The drive wheels of a 115 kg cleaning robot need a body between a steel hub and a glued rubber tyre, 300 a year, for wet indoor floors. From the wheel's inner face, the hub is a hexagon 24 mm across flats from 6 to 38 mm, with a groove round it from 15 to 18 mm, and its end screw needs a 24 mm washer on the outer side; the tyre is 48 mm wide with a bore of 112.1 mm at the inner face that narrows to 111.2 mm. A fixed bearing boss 55 mm across reaches 4 mm into the inner side. One wheel may carry 565 N and 20 N m.

I mould the wheel straight onto the hub in glass-filled nylon. The hexagon carries the torque and the filled groove stops it from sliding, with no fit to machine. Nylon grips the hexagon over 15 mm beside the groove. At 20 N m each of the six sides takes about 725 N on half its face, 6.9 × 15 mm, or 7 MPa on average. The pressure grows from the middle of the side to its corner, where it reaches 14 MPa; the nylon bears that even when wet.

A 4 mm web stands at mid-width, under the middle of the tyre, so the load doesn't bend it. Twelve 3 mm spokes on each side stiffen the web and the 4 mm rim without a thick section that would sink. The inner spokes stop 9 mm from the face, 5 mm clear of the bearing boss. On the outside a ring 30 mm wide inside leaves room for the washer.

The rim tapers by 0.45 mm in radius. That is the mould's draft and the tyre's seat in one.

CAD program (build123d, mm):

```python
"""Wheel. A moulding on a steel hub: web and rim, with spokes on both sides of the web."""

from build123d import *

WHEEL_W = 48
RIM_D = 112
SPOKES = 12
WHEEL_HUB = (6, 38)
WHEEL_HEX = 24
WHEEL_KEYWAY = (5, 9.8)
ADD = Mode.ADD
CUT = Mode.SUBTRACT
MIDDLE = [(0, 0)]


def raised(sketch, a, b, mode=ADD, along="z", taper=0):
    """Extrudes a sketch. Its two axes are x, y along z; y, z along x; and x, z along y."""
    plane, way = {"z": (Plane.XY, 1), "x": (Plane.YZ, 1), "y": (Plane.XZ, -1)}[along]
    extrude(plane.offset(way * a) * sketch, amount=abs(b - a), dir=plane.z_dir * way * (1 if b > a else -1), taper=taper, mode=mode)


def panes(spots, width, height, r=0):
    with BuildSketch() as sketch:
        with Locations(*spots):
            RectangleRounded(width, height, r) if r else Rectangle(width, height)
    return sketch.sketch


def pane(u0, u1, v0, v1, r=0):
    return panes([((u0 + u1) / 2, (v0 + v1) / 2)], abs(u1 - u0), abs(v1 - v0), r)


def outline(points, r=0):
    with BuildSketch() as sketch:
        Polygon(*points, align=None)
        if r:
            fillet(sketch.vertices(), r)
    return Sketch([face if face.normal_at().Z > 0 else -face for face in sketch.faces()])


def block(u0, u1, v0, v1, a, b, r=0, mode=ADD, along="z"):
    raised(pane(u0, u1, v0, v1, r), a, b, mode, along)


def rounds(spots, d, a, b, mode=ADD, along="z"):
    with BuildSketch() as sketch:
        with Locations(*spots):
            Circle(d / 2)
    raised(sketch.sketch, a, b, mode, along)


def holes(spots, d, a, b, along="z"):
    rounds(spots, d, a, b, CUT, along)


def turned(profile, mode=ADD):
    """Revolves (radius, z) corners about z."""
    revolve(Plane.XZ * outline(profile), Axis.Z, mode=mode)


RIM_DRAFT = 0.45  # over the wheel's width


def make_wheel_hub():
    """The wheel is moulded on its hexagon and into its groove; key, spacer and end screw bear on steel only. z as in the wheel."""
    with BuildPart() as part:
        with BuildSketch(Plane.XY.offset(WHEEL_HUB[0])):
            RegularPolygon(WHEEL_HEX / 2, 6, major_radius=False)
        extrude(amount=WHEEL_HUB[1] - WHEEL_HUB[0])
        turned([(11.8, 15), (15, 15), (15, 18), (11.8, 18)], CUT)
        holes(MIDDLE, 15, *WHEEL_HUB)
        block(0, WHEEL_KEYWAY[1], -WHEEL_KEYWAY[0] / 2, WHEEL_KEYWAY[0] / 2, *WHEEL_HUB, mode=CUT)  # DIN 6885 keyway
    return part.part


rim, web, hub = RIM_D / 2, (WHEEL_W / 2 - 2, WHEEL_W / 2 + 2), make_wheel_hub()
with BuildPart() as part:
    turned([(11, WHEEL_HUB[0] + 2), (15.9, WHEEL_HUB[0] + 2), (16.1, web[0]), (rim - 4.3, web[0]), (rim - 4, 0), (rim, 0), (rim - RIM_DRAFT, WHEEL_W), (rim - 2, WHEEL_W), (rim - 4, WHEEL_W - 2), (rim - 4.3, web[1]),
            (19, web[1]), (18.6, WHEEL_W), (15.4, WHEEL_W), (15, web[1]), (11, web[1])])
    for inner, root, tip in ((15, web[0], WHEEL_HUB[0] + 3), (17, web[1], WHEEL_W - 3)):
        with BuildSketch() as spokes:
            with PolarLocations((rim - 3 + inner) / 2, SPOKES):
                Rectangle(rim - 3 - inner, 3)
        raised(spokes.sketch, root, tip, taper=1)
    add(hub, mode=CUT)

result = part.part
```
